An upright post stands in a round steel boss, and this part spreads the boss's load onto a 5 mm steel adapter plate that is cut away for lightness. What remains under the post is a round island of 92 mm, joined to the plate's rim by four webs 20 mm wide at right angles. The boss has a 33 mm spigot, 6 mm long, with a shoulder above it. A torch on the post tips the joint with up to 15 N m, in any direction, and the joint is never taken apart. Spatter falls on it. 300 are needed a year.

A permanent joint between steel parts points to welding, so the disc is laser-cut from 6 mm S235 and painted after welding. Its thickness matches the boss's spigot, which then ends flush with the underside while the shoulder rests on top.

The centre hole is 33.3 mm. That centres the boss to 0.15 mm, and a fillet weld all round does the rest.

The disc is 92 mm across, like the island. With equal edges the only ledge for a weld is on the four webs, which run on past the disc to the rim. Four tabs 16 mm wide reach 2.5 mm further, onto the 20 mm webs, and the disc is tacked down there. A plain round disc could be tacked to the webs too; the tabs show the welder where, and line the disc up with them. Opposite tabs are 97 mm apart, so 15 N m pulls on one with about 155 N, little for a tack weld.

Three 9 mm holes lie on a 72 mm circle.

The model, in FreeCAD:

```python
"""Foot disc."""

import math
import FreeCAD as App
import Part
from FreeCAD import Vector


def polar(r, degrees):
    return Vector(r * math.cos(math.radians(degrees)), r * math.sin(math.radians(degrees)), 0)


FOOT_D, FOOT_T, FOOT_HOLE, FOOT_TAB = 92, 6, 9, (2.5, 16)
FOOT_HOLES = [polar(36, 50 + 120 * k) for k in range(3)]
BOSS_SPIGOT = 33

tab = Part.makeBox(10, FOOT_TAB[1], FOOT_T,
                   Vector(FOOT_D / 2 + FOOT_TAB[0] - 10, -FOOT_TAB[1] / 2, 0))
tab = tab.makeFillet(2, [e for e in tab.Edges if e.BoundBox.ZLength > FOOT_T / 2])
tabs = [tab.rotated(Vector(0, 0, 0), Vector(0, 0, 1), 90 * k) for k in range(4)]

disc = Part.makeCylinder(FOOT_D / 2, FOOT_T).multiFuse(tabs).removeSplitter()
disc = disc.cut(Part.makeCylinder(BOSS_SPIGOT / 2 + 0.15, FOOT_T + 2, Vector(0, 0, -1)))
for p in FOOT_HOLES:
    disc = disc.cut(Part.makeCylinder(FOOT_HOLE / 2, FOOT_T + 2, p - Vector(0, 0, 1)))

result = disc
Part.show(result)
```
